- Drives one side of a 1.8 m survey boat; the other side has the opposite hand.
- Ahead, it turns anticlockwise seen from astern, at up to 7,000 rpm with 0.95 N m. It also runs astern.
- Expected thrust at rest: 120 N. The boat should reach 4 m/s.
- Datum: the hub's front face, on the axis.
- Shaft: 7.96 mm, passing right through. A cross pin 3 mm thick and 14 long is centred 3 mm behind the datum.
- A washer and M6 nut clamp the hub 20 mm behind the datum.
- Duct: 74 mm bore, reaching from 6 ahead to 40 behind.
- The body just ahead ends at 21.8 mm diameter.
- Sand, weed, gravel and salt water.
- 150 a year.

Three twisted blades on a hub would take long milling, and 150 a year justify a wax die. So it is investment cast in 316, which stands salt water and gravel, and afterwards the gate is ground off, the 8 mm bore finished and the surface passivated.

The diameter is 72 mm, leaving 1 mm to the duct all round. The pitch is 60 mm: at 7,000 rpm that advances 7 m/s without slip, which leaves a margin over 4 m/s under load.

The blades taper from about 3.3 mm thick at the hub to 1.6 near the tip, with edges about 1.2 mm thick that the metal can fill. At the root, 40 N per blade on a lever of 15 mm gives roughly 30 MPa.

The 20 mm hub continues the line of the body ahead. A slot in its front face, 15.6 x 3.3 and 4.5 deep, takes the pin and shuts it in, so the pin cannot work out.

The part in FreeCAD (millimetres):

```python
"""Port propeller."""

import math
import FreeCAD as App
import Part
from FreeCAD import Vector

BEARING_BORE = 8
PIN_AT = 121
PIN_D = 3
PIN_LENGTH = 14
HUB_AT, HUB_D, HUB_LENGTH = 118, 20, 20
PROP_D, PROP_PITCH, BLADES, BLADE_EDGE, BLADE_ROOT_R = 72, 60, 3, 1.2, 0.8
BLADE = ((7, 15, 3.6), (15, 23, 2.9), (23, 30, 2.3), (30, 30, 1.9), (37, 20, 1.6))  # radius, chord, thickness


def sin(degrees):
    return math.sin(math.radians(degrees))


def cos(degrees):
    return math.cos(math.radians(degrees))


def slope(rise, run):
    return math.degrees(math.atan2(rise, run))


def blade_chord(radius, chord):
    """Half of a blade's chord at one radius, on the helix of the pitch, across in y and along in z."""
    angle = slope(PROP_PITCH, 2 * math.pi * radius)
    return Vector(0, cos(angle), sin(angle)) * (chord / 2)


def blade_section(radius, chord, thickness):
    half = blade_chord(radius, chord)
    edge = Vector(0, 0, BLADE_EDGE / 2 * chord / 2 / half.y)
    belly = Vector(0, -half.z, half.y).normalize() * (thickness / 2)
    at = Vector(radius, 0, 0)
    return Part.Wire([
        Part.Arc(at + edge - half, at + belly, at + edge + half).toShape(),
        Part.LineSegment(at + edge + half, at + half - edge).toShape(),
        Part.Arc(at + half - edge, at - belly, at - half - edge).toShape(),
        Part.LineSegment(at - half - edge, at + edge - half).toShape(),
    ])


def pin_slot():
    """Room for the drive pin, open at the hub's lower end."""
    length, width = PIN_LENGTH + 1.6, PIN_D + 0.3
    depth = PIN_AT + PIN_D / 2 - HUB_AT
    r, y, z = width / 2, (length - width) / 2, -HUB_LENGTH / 2
    outline = Part.Wire([
        Part.LineSegment(Vector(r, -y, z), Vector(r, y, z)).toShape(),
        Part.Arc(Vector(r, y, z), Vector(0, y + r, z), Vector(-r, y, z)).toShape(),
        Part.LineSegment(Vector(-r, y, z), Vector(-r, -y, z)).toShape(),
        Part.Arc(Vector(-r, -y, z), Vector(0, -y - r, z), Vector(r, -y, z)).toShape(),
    ])
    slot = Part.Face(outline).extrude(Vector(0, 0, depth))
    inner_end = [e for e in slot.Edges if e.CenterOfMass.z > z + depth - 0.01]
    return slot.makeFillet(BLADE_ROOT_R, inner_end)


def propeller_casting():
    """Hub and three blades of the right-handed propeller, about the middle of the hub."""
    blade = Part.makeLoft([blade_section(*row) for row in BLADE], True, False, False, 8)
    disc = Part.makeCylinder(PROP_D / 2, 2 * HUB_LENGTH, Vector(0, 0, -HUB_LENGTH))
    # the seam of the disc is turned away from the blade, to leave its tip in one face
    blade = blade.common(disc.rotated(Vector(0, 0, 0), Vector(0, 0, 1), 180))

    hub = Part.makeCylinder(HUB_D / 2, HUB_LENGTH, Vector(0, 0, -HUB_LENGTH / 2))
    blades = [blade.rotated(Vector(0, 0, 0), Vector(0, 0, 1), i * 360 / BLADES) for i in range(BLADES)]
    casting = hub.fuse(blades)

    # blade roots: the edges that lie on the hub's side, clear of its ends
    roots = [
        e for e in casting.Edges
        if all(
            abs(math.hypot(v.X, v.Y) - HUB_D / 2) < 0.01 and abs(v.Z) < HUB_LENGTH / 2 - 0.01
            for v in e.Vertexes
        )
    ]
    casting = casting.makeFillet(BLADE_ROOT_R, roots)
    return casting.cut(pin_slot())  # takes the drive pin, and shuts it in


def make_starboard_propeller():
    bore = Part.makeCylinder(BEARING_BORE / 2, 2 * HUB_LENGTH, Vector(0, 0, -HUB_LENGTH))
    return propeller_casting().cut(bore)


result = make_starboard_propeller().mirror(Vector(0, 0, 0), Vector(1, 0, 0))
Part.show(result)
```
